The turret of a robot arm has an oil-filled gear chamber that opens upward round the vertical axis. This part closes it and carries what stands above. Positions are from that axis, x forward and y left, in mm.

- The opening is 162 across, in a flat machined face 190 across. Six M5 threads lie on a 176 circle, the first at 30° from x.
- A fixed cable tube, 45 outside, passes through the middle. A bearing below centres it, so it must be free to shift 0.7 any way. Its 70 flange rests on top and is held by two M4 screws at y = ±29.5.
- A cable bracket is held by two M5 screws at (−41, 42) and (−56, 42). A pull of 100 N may act 115 above the lid.
- Oil is filled from above, through an M10x1 plug with a 14 head.
- Nothing may hang into the gears.
- 800 a year.

The lid is a flat disc with threads in it, so I laser-cut it from S355 plate, then tap, tumble and paint it. It is 190 across, which covers the 176 screw circle with 7 mm to spare.

The plate is 5 mm thick so that it can hold the threads itself. An M5 screw gets six turns and the M10x1 plug five, and no nuts or welded bosses hang over the gears. The bracket's 100 N at 115 mm makes 11.5 N m, which the two M5 screws take into the plate.

The centre hole is 46.5, so the 45 mm tube has 0.75 all round and the lid never forces it off its bearing. I put the filler at (45, −35), 57 from the axis. There it is inside the chamber's opening and clear of the tube's flange and the bracket. Six clearance holes of 5.5 take the rim screws, and liquid gasket seals the joint.

The part in CadQuery (millimetres):

```python
"""Turret lid."""

import math
import cadquery as cq

H7 = 0.01
STOUT = 5
CLEAR = {3: 3.4, 4: 4.5, 5: 5.5, 6: 6.6, 8: 9, 10: 11, 12: 13.5}


def polar(radius, angle, centre=(0, 0)):
    return centre[0] + radius * math.cos(math.radians(angle)), centre[1] + radius * math.sin(math.radians(angle))


def ring(pcd, count, first=0, centre=(0, 0)):
    return [polar(pcd / 2, first + 360 * k / count, centre) for k in range(count)]


LID_D, LID_SCREWS, LID_FILLER = 190, ring(176, 6, 30), (45, -35)
GUIDE_TRACK, GUIDE_FLOAT = 45 - H7, 1.5  # the lid and the two screws leave the tube this much room to follow its bearing
GUIDE_SCREWS = ring(59, 2, 90)
MAST_SCREWS = [(-41, 42), (-56, 42)]


def holes(d, at):
    return cq.Workplane("XY").pushPoints(at).circle(d / 2).extrude(STOUT)


result = (
    cq.Workplane("XY")
    .circle(LID_D / 2)
    .circle((round(GUIDE_TRACK) + GUIDE_FLOAT) / 2)
    .extrude(STOUT)
    .cut(holes(CLEAR[5], LID_SCREWS))
    .cut(holes(4, GUIDE_SCREWS))
    .cut(holes(5, MAST_SCREWS))
    .cut(holes(10, [LID_FILLER]))
)
```
